The hinges and latch of a freezer door screw to skins of 1 mm steel with foam behind. Six places per freezer need something solid behind the skin to take the screws. I want one part for all six, 18,000 a year.

Datum is the middle of a row of three M6 screws, 28 mm apart. At two of the places a rubber door stop also screws in, with an M6 stud 53 mm to one side of the row. The skin is flat for 68 mm on that side of the row and for 21 mm on the other. The part is fixed to the skin's back before painting, then buried in foam, so it can never be reached again.

Take the lower hinge for the load. Its pin, 35 mm from the row, pulls outward with 160 N, and the hinge levers on its far edge, 13.5 mm beyond the row. The door weighs 390 N.

The hinge's leverage multiplies the pull on the screws. Taken about the hinge's far edge, it is 160 × 48.5 / 13.5 = 575 N, or about 190 N a screw. One turn of thread in a 1 mm skin would strip before an M6 screw was tight. A 6 mm plate gives an M6 screw six turns, and since a stripped thread could not be repaired behind foam, I would not go thinner.

The plate is S235 mild steel, which welds to the skin and taps cleanly. It is laser-cut, then drilled and tapped, and the threads are masked when the welded skin is powder-coated.

It measures 84 by 90 mm. On the near side it ends 21 mm from the screw row, where the flat skin ends. On the other it runs to 63 mm, 10 mm past the door stop's hole. The 90 mm height spreads the pull along the skin. All six plates carry the fourth hole, though only two use it, so there is one part to stock and no wrong one to weld in.

CAD program (build123d, mm):

```python
"""Backing plate."""

from build123d import *

SCREW_ROW, BACKING, BACKING_X, BACKING_T, BUFFER_X = (-28, 0, 28), (84, 90), 21, 6, 53  # buried tapped plates
BACKING_TAPS = [*[(0, y) for y in SCREW_ROW], (BUFFER_X, 0)]
DRAFT = 1.5
CUT = Mode.SUBTRACT


def rod(d, z0, z1, centre=(0, 0), mode=Mode.ADD):
    with Locations((*centre, (z0 + z1) / 2)):
        Cylinder(d / 2, abs(z1 - z0), mode=mode)


def drafted(sketch, height, mode=Mode.ADD, draft=DRAFT):
    """Extrudes along z, narrowing as it goes."""
    for face in sketch.faces():
        extrude(face if face.normal_at().Z * height > 0 else -face, abs(height), taper=draft, mode=mode)


def pad(w, h, r, z0, z1, centre=(0, 0), mode=Mode.ADD, draft=DRAFT):
    """A rounded rectangle, w by h at z0, narrowing toward z1."""
    with BuildSketch(Plane.XY.offset(z0)) as root:
        with Locations(centre):
            RectangleRounded(w, h, r)
    drafted(root.sketch, z1 - z0, mode, draft)


with BuildPart() as p:
    pad(*BACKING, 3, 0, BACKING_T, (BACKING_X, 0), draft=0)
    for tap in BACKING_TAPS:
        rod(6, 0, BACKING_T, tap, CUT)

result = p.part
```
